Design the hub that carries a roll of sealing film and turns with it on a fixed spindle, under light friction.

From the hub's rear face, along the axis:
- A felt washer, 30 mm across, rubs on the rear face at 0.
- A rear disc, 3 mm thick with a 76.6 mm bore, lies from 7 to 10.
- The film's core, 14 mm wide with a 76.6 mm bore, lies from 10 to 24. It must not slip on the hub.
- A front disc, 3 mm thick with a 30.4 mm bore, lies from 24 to 27.
- A hand nut, M30 x 1.5 and 17 mm long, presses on the front disc.
- A 19 mm thrust washer, 1 mm thick, bears on the hub at 35. A spring 17 mm across pushes on it with 14 N, from a fixed nut at 50.

The stainless spindle is 11.95 mm across and gets no oil. The film pulls with about 1 N. Sixty a year, for indoor use.

The hub runs dry on steel and carries little load, so I turn it from acetal, which slides without oil. Its bore is 12 mm, 0.05 mm over the spindle.

An 84 mm flange, 7 mm thick, backs the rear disc. The seat in front of it is 76.2 mm across, so disc and core slip on with 0.4 mm of play. Disc and core together are 17 mm wide, but the seat is only 15.5 mm long. The nut therefore always clamps the core and never bottoms on the hub.

The front end carries the M30 thread, with a relief groove at its root where the tool runs out. The friction spring needs room under the nut, so a pocket 20 mm across and 14 mm deep takes the thrust washer and most of the spring. About 4 mm of wall remains under the thread. The hub ends at 49 mm, 1 mm short of the fixed nut.

CAD program (build123d, mm):

```python
"""Cover hub."""

import math
from functools import cache
from build123d import *

COVER_CORE = 76.6
COVER_GAP = 14
COVER_SEAT = COVER_GAP + 1.5
PITCH = {2.5: 0.45, 3: 0.5, 4: 0.7, 5: 0.8, 6: 1, 8: 1.25, 10: 1.5, 12: 1.75, 16: 1.5, 22: 1.5, 30: 1.5}
TIGHT = 0.01
RIGHT = Vector(1, 0, 0)
UP = Vector(0, 0, 1)
CUT = Mode.SUBTRACT


def facing(point, way):
    """A place whose z points along way; where that is level, its y points up."""
    way = Vector(way).normalized()
    return Plane(point, x_dir=RIGHT if abs(way.Z) > 0.999 else UP.cross(way), z_dir=way).location


def outline(*corners):
    """A closed sketch through corners (u, v), rounded where a corner is (u, v, radius)."""
    marks = []
    for before, corner, after in zip(corners[-1:] + corners[:-1], corners, corners[1:] + corners[:1]):
        point = Vector(corner[:2])
        if len(corner) == 2:
            marks.append([point])
            continue
        back, on = (Vector(before[:2]) - point).normalized(), (Vector(after[:2]) - point).normalized()
        half, radius = math.radians(back.get_angle(on)) / 2, corner[2]
        reach, rise = radius / math.tan(half), radius / math.sin(half) - radius
        marks.append([point + back * reach, point + (back + on).normalized() * rise, point + on * reach])
    return lines_and_arcs(marks)


def lines_and_arcs(marks):
    """A closed sketch through corners [point] and arcs [start, middle, end], joined by straight lines."""
    with BuildSketch() as sketch:
        with BuildLine():
            for mark, following in zip(marks, marks[1:] + marks[:1]):
                if len(mark) == 3:
                    ThreePointArc(*mark)
                if (Vector(following[0]) - Vector(mark[-1])).length > 1e-6:
                    Line(mark[-1], following[0])
        make_face()
    return sketch.sketch


def rectangle(us, vs, radius=0):
    corner = (radius,) if radius else ()
    return outline((us[0], vs[0], *corner), (us[1], vs[0], *corner), (us[1], vs[1], *corner), (us[0], vs[1], *corner))


def rod(diameter, length, *points, way=UP, mode=Mode.ADD):
    with Locations(*[facing(point, way) for point in points or [(0, 0, 0)]]):
        Cylinder(diameter / 2, length, align=(Align.CENTER, Align.CENTER, Align.MIN), mode=mode)


def bore(diameter, depth, *points, way=UP):
    rod(diameter, depth, *points, way=way, mode=CUT)


def turned(*steps, start=0, hole=0, edge=0):
    """Revolves steps (diameter, length) about z, upward from start, with a through hole and chamfered ends."""
    profile, z = [], start
    for diameter, length in steps:
        profile += [(diameter / 2, z), (diameter / 2, z + length)]
        z += length
    if edge:
        first, last = profile[0][0], profile[-1][0]
        profile = [(first - edge, start), (first, start + edge), *profile[1:-1], (last, z - edge), (last - edge, z)]
    spun((hole / 2, start), *profile, (hole / 2, z))


def spun(*corners, mode=Mode.ADD):
    revolve(Plane.XZ * outline(*corners), Axis.Z, mode=mode)


def thread_relief(d, limits):
    """A groove to just under the root of a thread, where the tool runs out."""
    revolve(Plane.XZ * rectangle((round(d / 2 - 0.75 * PITCH[d], 1), d / 2 + TIGHT), limits), Axis.Z, mode=CUT)


@cache
def make_cover_hub():  # for the 76.6 core of cover film
    with BuildPart() as hub:
        turned((84, 7), (COVER_CORE - 0.4, COVER_SEAT), (30, 26.5), hole=12, edge=0.5)
        thread_relief(30, (COVER_SEAT + 7, COVER_SEAT + 10))
        bore(20, 14, (0, 0, COVER_GAP + 21))
    return hub.part


result = make_cover_hub()
```
